Behind the electronics on a towing robot, a wall must close the hood's rear opening. Heights are from the frame's top, and distances are forward of the arm's pivot. The wall's front face is at 97 mm, against two tabs with M4 nuts, 180 mm either side of centre and 24 mm up; they belong to a tray that goes in after the wall. A 25 mm crossbar at 82 mm has M5 threads 60 and 140 mm either side. The hood's inside is about 218, 165, 120 and 95 mm from centre at heights of 36, 131, 191 and 220 mm. A pedestal, 50 mm wide and 133 mm high, stands in the middle; the plate across its back is 70 mm wide and begins at 72 mm. A motor, 40 mm wide, ends at the wall 18 mm left of centre, from 203 mm up; its leads pass forward. An encoder cable must pass low on the right. It carries no load, but is seen from behind. 300 a year.

The wall only closes a gap, so I use 2 mm S235 with one folded foot. Four screws hold the foot to the crossbar and two more hold the wall to the tabs, which keeps a sheet 428 mm wide from rattling.

Its outline follows the hood in straight steps and stays roughly 5 to 10 mm inside it, so the formed plastic can vary and still drop over. The top is 220 mm above the frame.

A slot 60 mm wide and 136 mm high clears the pedestal by 5 mm at each side and 3 mm on top. It also splits the foot, so the wall can slide in from the front with the pedestal standing. A notch 50 mm wide, open at the top, makes room for the motor's end and its leads. A 25 mm hole takes the cable's grommet.

It is laser-cut and folded, and powder-coated because it shows.

CAD program (CadQuery, mm):

```python
"""Bulkhead. The arm's pivot is at x = y = 0 and the frame's top at z = 384; -y is forward and +x is left."""

import cadquery as cq

THROUGH = 1000
DECK_Z = 352
DECK_X = 233
POST_TOP = DECK_Z + 2  # the frame's feet stand at this height
SHEET, PLATE = 2, 5
GROMMET_D = 25
BAR = 25
CROSSBAR_YS = (-202, -82)
MODULE_Z = POST_TOP + PLATE + BAR
BULKHEAD_SCREW_XS = (-140, -60, 60, 140)
PEDESTAL_X = 25
PEDESTAL_YS = (-214, -116, -72)
NOSE_ZS = (457, 517)
TRAY_TABS = [(i * 180, 408) for i in (-1, 1)]
BULKHEAD_HOLE = (-95, 405)
BULKHEAD_Y, BULKHEAD = -97, [(214, 370), (214, 420), (159, 515), (114, 575), (84, 604)]

FRONT = cq.Workplane("XZ", origin=(0, BULKHEAD_Y, 0))
FLANGE_TOP = cq.Workplane("XY", origin=(0, 0, MODULE_Z + SHEET))


def window(x0, x1, z0, z1, r):
    """A rectangle with round corners between two pairs of limits."""
    return (
        cq.Sketch()
        .push([((x0 + x1) / 2, (z0 + z1) / 2)])
        .rect(x1 - x0, z1 - z0)
        .reset()
        .vertices()
        .fillet(r)
    )


# folded sheet; the bend has an inner radius of one thickness
bend = 2 * SHEET
flange_end = PEDESTAL_YS[2] - 1
sheet = (
    cq.Workplane("YZ")
    .moveTo(BULKHEAD_Y, 620)
    .lineTo(BULKHEAD_Y, MODULE_Z + bend)
    .tangentArcPoint((BULKHEAD_Y + bend, MODULE_Z), relative=False)
    .lineTo(flange_end, MODULE_Z)
    .lineTo(flange_end, MODULE_Z + SHEET)
    .lineTo(BULKHEAD_Y + bend, MODULE_Z + SHEET)
    .tangentArcPoint((BULKHEAD_Y + SHEET, MODULE_Z + bend), relative=False)
    .lineTo(BULKHEAD_Y + SHEET, 620)
    .close()
    .extrude(DECK_X, both=True)
)

# front outline, with round shoulders and top corners
outline = (
    cq.Workplane("XZ")
    .polyline([*BULKHEAD, *[(-x, z) for x, z in reversed(BULKHEAD)]])
    .close()
    .extrude(THROUGH, both=True)
    .edges(cq.selectors.BoxSelector((-215, -1, 419), (215, 1, 421)))
    .fillet(30)
    .edges("|Y")
    .edges(">Z")
    .fillet(10)
)

result = (
    sheet.intersect(outline)
    # openings
    .copyWorkplane(FRONT)
    .placeSketch(window(-PEDESTAL_X - 5, PEDESTAL_X + 5, DECK_Z, NOSE_ZS[1] + 3, 3))
    .cutThruAll()
    .copyWorkplane(FRONT)
    .placeSketch(window(-8, 42, 572, 640, 12))
    .cutThruAll()
    # grommet and tray holes
    .copyWorkplane(FRONT)
    .pushPoints([BULKHEAD_HOLE])
    .circle(GROMMET_D / 2)
    .cutThruAll()
    .copyWorkplane(FRONT)
    .pushPoints(TRAY_TABS)
    .circle(5 / 2)
    .cutThruAll()
    # crossbar screws
    .copyWorkplane(FLANGE_TOP)
    .pushPoints([(x, CROSSBAR_YS[1]) for x in BULKHEAD_SCREW_XS])
    .circle(6 / 2)
    .cutThruAll()
)
```
